In a servo gearbox, two gears turn on one fixed pin. This part holds the pin's lower end in a plate of glass-filled nylon.

- Pin: hardened steel, Ø1.19 mm. It slides in from above at assembly, unseen, and ends 1.0 mm below the part's upper face.
- Side load from the pin: about 25 N when the servo stalls. The nylon must not creep under it, even when warm.
- The lowest gear turns just above the upper face and may rest on it, greased.
- The motor lies 1.2 mm below the upper face.
- The nylon boss round the part is 4.6 mm across.
- 30,000 a year.

If the pin sat straight in the nylon, 25 N on 1.19 x 1.0 mm would be 21 MPa, too much for warm plastic over years. A brass ring 3 mm across and 1.1 mm long, of which 0.9 mm bears between its chamfers, brings that down to 25 / (3 x 0.9) = 9.3 MPa, and still leaves 0.8 mm of nylon round it to press it into. The length stops 0.1 mm short of the motor.

It is turned from C360 bar, which cuts cleanly at this size and makes a good rubbing face for the steel gear.

The bore is sized to 1.20 mm. That gives the pin 0.01 mm of play, enough to slide in without adding noticeably to the gears' free play. A 0.15 mm countersink at the upper end catches the pin, and 0.1 mm chamfers outside start the bush in its seat.

The model, in CadQuery:

```python
"""Deck bush."""

import cadquery as cq

PIN_SEAT_D = 1.2
PIN_BUSH_D, PIN_BUSH_L, PIN_LEAD_IN = 3, 1.1, 0.15  # outside diameter, length, countersink for the pin
GEAR_CHAMFER = 0.1
outer = PIN_BUSH_D
bore = PIN_SEAT_D
length = PIN_BUSH_L

result = (
    cq.Workplane("XY")
    .circle(outer / 2)
    .extrude(-length)
    .edges("%CIRCLE")
    .chamfer(GEAR_CHAMFER)
    .faces(">Z")
    .workplane(origin=(0, 0, 0))
    .cskHole(bore, bore + 2 * PIN_LEAD_IN, 90)
)
```
